- Closes the cargo box of a delivery drone. A helper opens it by hand at every stop.
- Datum: the centre of the box's front, y toward the latches, z up.
- The opening is 250 mm wide and 305 mm high; the front is 320 x 375 mm.
- Two hinges have their axis at y = -132 and knuckles 4.6 mm across. Their leaves have 3.3 mm holes at y = -120.7, 12 mm above and below z = 87.5 and -112.5.
- Two latches turn on 20 mm hubs at y = 142, at the same two heights. Each holds a keeper on the door, fixed at y = 99 and 121.
- The cargo is lashed and doesn't lean on the door.
- Sun heats the front to about 70 °C; nights reach 0 °C. Showers.
- Light and hard to dent. 100 a year.

The door sees knocks and weather but no cargo load, so it is a flat polypropylene sheet, cut by laser. The sheet is light, at about 260 g, and springs back where thin metal would dent.

At 257 x 370 mm it laps the opening by 3.5 mm at each side and 32.5 mm above and below. It stays clear of the hinge knuckles and 3.5 mm from the latch hubs. That gap matters, because the sheet grows about 0.03 mm a kelvin across its width, or 1.5 mm from 20 to 70 °C. At 0 °C it shrinks 0.6 mm and still laps.

No frame stiffens the sheet, so it is 3 mm thick. At 1.5 mm it would have an eighth of the stiffness and could gape between the latches. The corners have a 5 mm radius for the helper's hands. Eight 3.3 mm holes take the hinges and keepers.

The model, in build123d:

```python
"""Door, drawn lying flat: x runs toward the latches (the brief's y), y runs up the box (the brief's z), and z = 0 is the face toward the box."""

from build123d import *

BOX_H = 375
BOX_Z = 30
BOX_MID = BOX_Z + BOX_H / 2
SMALL_RIVET_HOLE = 3.3
DOOR_W, DOOR_H, DOOR_T, DOOR_HINGE_Y, FITTING_Z = 257, 370, 3, -132, (105, 305)
LEAF_HOLE_X = 11.3
LEAF_HOLE_Y = 12
LATCH_Y = 142
KEEPER_RIVETS = (21, 43)
DOOR_CORNER = 5
DOOR_RIVETS = [(DOOR_HINGE_Y + LEAF_HOLE_X, z - BOX_MID + j * LEAF_HOLE_Y) for z in FITTING_Z for j in (-1, 1)] + [(LATCH_Y - x, z - BOX_MID) for z in FITTING_Z for x in KEEPER_RIVETS]

with BuildPart() as door:
    with BuildSketch():
        RectangleRounded(DOOR_W, DOOR_H, DOOR_CORNER)
        with Locations(*DOOR_RIVETS):
            Circle(SMALL_RIVET_HOLE / 2, mode=Mode.SUBTRACT)
    extrude(amount=DOOR_T)

result = door.part
```
